A pneumatic cylinder that tilts glass sheets swings through about 25 degrees on two of these pins, one on each side of its steel mounting block. Measured outward from the block's side face, the pin sits in a reamed 22 mm bore that runs 32.5 mm inward, and turns in a plain bush of 25 mm bore that spans 2 to 27 mm; the bush's housing ends at 28 mm, where a 30 mm washer under an M8 x 16 screw must turn with the pin without rubbing the housing. Each pin carries up to 2.75 kN across its axis in a dusty glass shop, and 400 are needed a year.

The load acts at the middle of the bush, 14.5 mm from the block. The bore holds the pin only from 2.5 mm further in, behind the undercut beside the step, so the pin bends with 2.75 kN x 17 mm = 47 N m. On the undercut's 21.44 mm that is 48 MPa, modest for 42CrMo4 even if the undercut's small corners treble it.

The seat is 22.04 mm in diameter and 28 mm long, a press fit in the reamed bore. The journal is larger, 24.95 mm, so its step stops against the block's face and sets the depth without a gauge. It runs 28.5 mm out, which holds the washer 0.5 mm off the housing. An M8 thread, 18 mm deep, takes the screw.

Journal and seat are turned, and then ground for the bush and the press fit, both in one setting between centres, so they share an axis. The 1 mm chamfers lead the pin into both bores.

A grinding wheel can't cut a sharp corner between seat and step. The radius it leaves, say 0.5 mm, would keep the step about that far off the block's face and double the washer's gap. So the seat has an undercut beside the step, 2.5 mm wide and 0.3 mm deep, with corners rounded to 0.2 mm, so that they stay below the seat's surface. Between undercut and chamfer, 24.5 mm of the seat grips the bore. For the grinding centres, the seat's end has a 60 degree centre hole, 5.3 mm wide, and the thread's mouth a 60 degree countersink. That one is only 10 mm wide, so that the washer still lies on solid steel under the rim of the screw's 13 mm head.

The model, in CadQuery:

```python
"""Trunnion pin. z runs outward from the seat's inner end; the block's side face lies at z = 28."""

import cadquery as cq

PITCH = {3: 0.5, 4: 0.7, 5: 0.8, 6: 1, 8: 1.25, 10: 1.5, 12: 1.75, 16: 2, 20: 2.5}
TAP_DRILL = {3: 2.5, 4: 3.3, 5: 4.2, 6: 5, 8: 6.8, 10: 8.5, 12: 10.2, 16: 14, 20: 17.5}
POINT = 0.3
JOURNAL = 25
SHAFT_D = JOURNAL - 0.05
TILT_CAP = 112
TRUNNION_SEAT = 22
TRUNNION_PIN_IN = 28
CHEEK_X = 80
BEARING_PILOT_L = 4
END_PLAY = 0.5  # between the washer and the bush's housing
SHAFT_END = CHEEK_X + BEARING_PILOT_L + END_PLAY


def drilled(at, along, d, depth, **more):
    """A hole, with its depth to the drill's tip."""
    return {"at": at, "along": along, "d": d, "depth": depth, **more}


def tapped(at, along, size, length):
    """A coarse metric thread in a hole that is drilled three pitches deeper."""
    pitch, d = PITCH[size], TAP_DRILL[size]
    return drilled(at, along, d, round(length + 3 * pitch + POINT * d, 1), tap=size, tap_depth=length)


def bore(h):
    """The room that this hole takes."""
    r, tip = h["d"] / 2, h["depth"]
    mouth = [(h["tap"] / 2, 0), (h["tap"] / 2, h["tap_depth"]), (r, h["tap_depth"])] if "tap" in h else [(r, 0)]
    room = (
        cq.Workplane("XZ")
        .polyline([(0, 0), *mouth, (r, tip - 2 * r * POINT), (0, tip)])
        .close()
        .revolve(360, (0, 0), (0, 1))
    )
    return room.val().moved(cq.Location(cq.Plane(h["at"], (1, 0, 0), h["along"])))


TRUNNION_PIN_L, TRUNNION_PRESS = SHAFT_END - TILT_CAP / 2 + TRUNNION_PIN_IN, TRUNNION_SEAT + 0.04
SHAFT_THREAD = 18
TRUNNION_PIN_HOLE = tapped((0, 0, TRUNNION_PIN_L), (0, 0, -1), 8, SHAFT_THREAD)
UNDERCUT_L, UNDERCUT_DEEP, UNDERCUT_R = 2.5, 0.3, 0.2  # the grinding wheel runs out here, so that the step meets the block's face
CENTRE_D, THREAD_CENTRE_D = 5.3, 10  # mouths of the 60 degree centres for grinding
CONE = 3 ** 0.5 / 2  # depth of a 60 degree cone, in diameters
CENTRE_HOLE = drilled((0, 0, 0), (0, 0, 1), 2.5, 5.5)  # clears the centre's tip

press, r = TRUNNION_PRESS / 2, SHAFT_D / 2
root, undercut = press - UNDERCUT_DEEP, TRUNNION_PIN_IN - UNDERCUT_L

result = (
    cq.Workplane("XZ")
    .moveTo(0, CONE * CENTRE_D)
    .lineTo(CENTRE_D / 2, 0)
    .lineTo(press - 1, 0)
    .lineTo(press, 1)
    .lineTo(press, undercut)
    .lineTo(root + UNDERCUT_R, undercut)
    .tangentArcPoint((-UNDERCUT_R, UNDERCUT_R))
    .lineTo(root, TRUNNION_PIN_IN - UNDERCUT_R)
    .tangentArcPoint((UNDERCUT_R, UNDERCUT_R))
    .lineTo(r, TRUNNION_PIN_IN)
    .lineTo(r, TRUNNION_PIN_L - 1)
    .lineTo(r - 1, TRUNNION_PIN_L)
    .lineTo(THREAD_CENTRE_D / 2, TRUNNION_PIN_L)
    .lineTo(0, TRUNNION_PIN_L - CONE * THREAD_CENTRE_D)
    .close()
    .revolve(360, (0, 0), (0, 1))
    .cut(bore(TRUNNION_PIN_HOLE))
    .cut(bore(CENTRE_HOLE))
)
```
